- Stiffens the thin skins of an aircraft's centre wing, so that they don't buckle between the ribs.
- Datum: the aircraft's centreline; the part runs straight along the span.
- Skins: ASA, 0.8 mm thick, nearly flat across the part, bonded along its whole length. On the upper skin the stiffeners lie 38 mm apart.
- Ribs: notched for it, at 80, 115, 290, 465 and 640 mm to either side; the foremost upper piece passes just ahead of those at 80 and 640 mm, which don't hold it. It ends between two closed ribs whose inner faces lie 684 mm out.
- Strain: 0.20 % of compression in the upper skin, at 2.5 g with 15 K of sun.
- Closed, dry space.
- Seven above and four below in each wing: 440 a year.

Eleven pieces in every wing must be light, cheap and easy to bond. Spruce strip is all three: at 3 x 6 mm and 1,365 mm long, one weighs about 11 g. It is sawn from planed strip and sealed.

The 3 mm edge lies on the skin and the 6 mm stand inward. On edge the strip is four times as stiff against the skin's bulging as it would be lying flat, for the same weight.

At a pitch of 38 mm, 35 mm of skin stay free between two strips. A flat skin with hinged edges would buckle at 3.6 x (0.8 / 35)² = 0.19 %. The bond holds the edges and the skin is slightly curved, so I expect about 0.24 % against the 0.20 % asked; that is to be tested. The length leaves 1.7 mm to the closed rib at each end.

The part in FreeCAD (millimetres):

```python
"""Centre stringer."""

import math
import FreeCAD as App
import Part
from FreeCAD import Vector

SEAM = 0.5  # gap between pieces that come apart
PANEL_X = 688
RIB = 3
CENTRE_END = PANEL_X - SEAM
END_RIB_X = CENTRE_END - 0.3 - RIB / 2
STRINGER = (3, 6)
STRINGER_ENDS = (RIB - END_RIB_X, END_RIB_X - RIB)

stringer_length = math.floor(STRINGER_ENDS[1] - STRINGER_ENDS[0])
width, height = STRINGER

result = Part.makeBox(stringer_length, width, height, Vector(-stringer_length / 2, -width / 2, -height))
Part.show(result)
```
